- We need 60 a year of the fixed rear support of a wafer robot's base. The base is levelled by two screws 204 mm in front of it, and tilts slightly about this support.
- Datum: the support's axis, at the underside of the aluminium base.
- Base: a blind hole on the axis, 4.1 mm across and 4.5 mm deep. The base ends 5 mm behind the axis.
- Deck: flat steel, 1 mm below the base.
- Load: two M5 bolts, 28 mm to either side, pull the base down with 1.5 kN each, so 3 kN in all.
- It must stay in the base while the robot is carried.
- Clean room air, 15 to 35 °C, no loose rust.

All 3 kN of the rear bolts passes through this piece, and levelling tips it, so the load can move to one edge of its face. It is therefore turned from 420 stainless and hardened to 50 HRC, which resists denting at that edge and doesn't shed rust.

The rim is 9.5 mm across, close to the most that fits with the base's end 5 mm from the axis. A 0.5 mm chamfer leaves a face 8.5 mm across: 3,000 / 56.7 mm² = 53 MPa on the deck. The shoulder bears on the aluminium round the 4.1 mm hole: 3,000 / 57.7 mm² = 52 MPa.

Both figures are for an even load. If the load reaches the edge of the face, 4.25 mm off the axis, only about 3 mm² of the shoulder carries it: 3,000 / 3 = 1,000 MPa, far above the 276 MPa at which the base's 6061-T6 yields. The aluminium then dents until the foot lies flat on the deck again. Each 0.1 mm of levelling at the screws tips the face by only 0.1 × 8.5 / 204 = 0.004 mm, so the dent stays small, but after levelling the rear bolts must be tightened a second time and the level checked again.

The rim is 1 mm high, which sets the gap to the deck. The shank is 4 mm across and 4 mm long, 0.5 mm short of the hole's depth, so the shoulder always seats first. The bolts only press the foot into place, so retaining compound on the shank is enough to hold it during handling.

The part in FreeCAD (millimetres):

```python
"""Pivot foot. The levellers tilt the base about this hardened pad, whose face and shoulder take the pull of both rear bolts."""

import FreeCAD as App
import Part
from FreeCAD import Vector

LEAD_IN = 0.5
LEVEL_GAP = 1
PIVOT_D, PIVOT_SHANK_D, PIVOT_SHANK_L = 9.5, 4, 4


def turn(*profile):
    """Revolves a closed outline of (diameter, height) about z."""
    points = [Vector(d / 2, 0, z) for d, z in profile]
    section = Part.Face(Part.makePolygon(points + points[:1]))
    return section.revolve(Vector(0, 0, 0), Vector(0, 0, 1), 360)


foot = turn((0, -LEVEL_GAP), (PIVOT_D - 2 * LEAD_IN, -LEVEL_GAP), (PIVOT_D, LEAD_IN - LEVEL_GAP), (PIVOT_D, 0), (PIVOT_SHANK_D, 0),
            (PIVOT_SHANK_D, PIVOT_SHANK_L - LEAD_IN), (PIVOT_SHANK_D - 2 * LEAD_IN, PIVOT_SHANK_L), (0, PIVOT_SHANK_L))

result = foot
Part.show(result)
```
